A flat belt, 3 mm wide and 0.8 mm thick, carries the edge of a circuit board between two 26 mm pulleys whose centres are 330 mm apart. Between them it would sag under the board, about 4 N a side, so it needs something to slide on. The belt runs along the face of an aluminium rail, from 0.5 to 3.5 mm off it. Take the middle between the pulleys, at the underside of the upper run, as datum. The rail has two M3 threads, 220 mm apart and 6 mm below that line. The lower run returns 26 mm below. The belt must not shed dust or wear through. Quantity: 1,200 a year.

The belt rubs on this piece all day, so the material comes first. Acetal slides dry and is kind to the belt. A strip of 3 mm sheet on edge is enough: it lies flat on the rail, and its upper edge carries 2.5 mm of the belt's 3 mm width.

It is 292 mm long, which leaves 6 mm to the rim of each pulley. From the strip's rounded corner the belt runs free for 21 mm up to the top of the pulley, short enough for a 4 N load. It is 12 mm high, with the screws on its middle line, and stays 14 mm clear of the lower run.

The strip is laser-cut, then drilled and countersunk in a jig. M3 countersinks are 1.7 mm deep where they meet the 3.4 mm holes and leave 1.3 mm of acetal beneath, and the heads end flush.

The upper corner at each end is rounded to 2 mm, in the laser's path. With square ends the belt would run onto a sharp corner that can shave it.

Three M3 screws hold the strip. When both warm by 10 K, acetal grows 0.19 mm more than aluminium over the 220 mm between the outer two. Held by those alone, the strip takes up only 0.13 mm before it buckles, so it would bow about 2 mm off the rail, half out from under the belt. The third screw, in the middle, keeps it flat up to 28 K. The rail has no thread there, so its designer is asked for one more M3, midway between the two and in line with them.

The model, in build123d:

```python
"""End belt guide. The origin lies on the rail's face, 6 mm below the brief's datum; x runs along the belt, y down and z out of the rail."""

import math
from functools import cache
from typing import NamedTuple
from build123d import *

UP = (0, 0, 1)
BACK = (0, 1, 0)
RIGHT = (1, 0, 0)
HERE = Location()
CLEAR = {2.5: 2.9, 3: 3.4, 4: 4.5, 5: 5.5, 6: 6.6, 8: 9, 10: 11, 12: 13.5}  # ISO 273 medium
SINK = {3: 6.5, 4: 8, 5: 10, 6: 11, 8: 15, 10: 18}  # counterbores


def seat(at, way=UP):
    """A place on a face, with z out of the face."""
    return Plane(origin=at, x_dir=BACK if abs(way[0]) > 0.9 else RIGHT, z_dir=way).location


def row(pitch, count):
    return [pitch * (k - (count - 1) / 2) for k in range(count)]


class Screws(NamedTuple):
    """Like screws that hold one piece: their seats give the holes in both pieces and the places of the screws."""

    kind: str
    d: float
    length: float
    grip: float
    seats: list

    def at(self, *frames):
        return self._replace(seats=[frame * place for frame in frames for place in self.seats])

    def inside(self, frame):
        return self.at(frame.inverse())


def screws(d, length, grip, way, points, kind="Cap"):
    return Screws(kind, d, length, grip, [seat(point, way) for point in points])


PULLEY_D = 26
STAGES = [(-260, -590), (-222, 222), (260, 590)]  # drive pulley and idler of each belt
BELT_GUIDE_SCREWS = screws(3, 10, 3, UP, [(x, 0, 3) for x in row(110, 3)], "Countersunk")  # the middle one keeps the warm strip from buckling
CUT = Mode.SUBTRACT
STANDING = (Align.CENTER, Align.CENTER, Align.MIN)


def span(width, middle=0):
    return middle - width / 2, middle + width / 2


def block(x, y, z, mode=Mode.ADD):
    """A box between two limits on each axis."""
    with Locations((min(x), min(y), min(z))):
        Box(abs(x[1] - x[0]), abs(y[1] - y[0]), abs(z[1] - z[0]), align=Align.MIN, mode=mode)


def post(d, z, places=(HERE,), mode=Mode.ADD):
    """A round boss or hole between two heights, at each place."""
    with Locations(*[(place if isinstance(place, Location) else Pos(*place)) * Pos(0, 0, min(z)) for place in places]):
        Cylinder(d / 2, abs(z[1] - z[0]), align=STANDING, mode=mode)


def course(corners, closed):
    """Lines and arcs through corners (u, v) or (u, v, radius)."""
    points, turns = [Vector(*corner[:2]) for corner in corners], []
    for k, (point, corner) in enumerate(zip(points, corners)):
        if len(corner) < 3:
            turns.append((point, None, point))
            continue
        before, after = (points[k - 1] - point).normalized(), (points[(k + 1) % len(points)] - point).normalized()
        half = math.radians(before.get_angle(after)) / 2
        reach, rise = corner[2] / math.tan(half), corner[2] / math.sin(half) - corner[2]
        turns.append((point + before * reach, point + (before + after).normalized() * rise, point + after * reach))
    edges = [Edge.make_three_point_arc(*turn) for turn in turns if turn[1] is not None]
    pairs = zip(turns, turns[1:] + turns[:closed])
    return edges + [Edge.make_line(a[2], b[0]) for a, b in pairs if (a[2] - b[0]).length > 1e-6]


def outline(corners):
    return Face(Wire(course(corners, True)))


def turned(profile, mode=Mode.ADD, places=(HERE,)):
    """A profile of (radius, height) revolved about z."""
    body = Solid.revolve(Plane.XZ * outline(profile), 360, Axis.Z)
    with Locations(*places):
        add(body, mode=mode)


def countersink(d):
    """The profile of an ISO 10642 head under z = 0."""
    return [(0, 0), (1.12 * d, 0), (0.5 * d, -0.62 * d), (0, -0.62 * d)]


def clearance(group, sunk=0):
    """The clearance holes of a group of screws; sunk: how far their counterbores rise above the seats."""
    post(CLEAR[group.d], (-group.grip, 0), group.seats, CUT)
    if sunk:
        post(SINK[group.d], (0, sunk), group.seats, CUT)
    if group.kind == "Countersunk":
        turned(countersink(group.d), CUT, group.seats)


def belt_guide(stage):
    block(span(abs(stage[1] - stage[0]) - PULLEY_D - 12), span(12), (0, 3))
    clearance(BELT_GUIDE_SCREWS)


@cache
def make_end_belt_guide():
    with BuildPart() as part:
        belt_guide(STAGES[0])
        fillet(part.edges().filter_by(Axis.Z).group_by(Axis.Y)[0], 2)  # the upper corners, where the belt runs on and off
    return part.part


result = make_end_belt_guide()
```
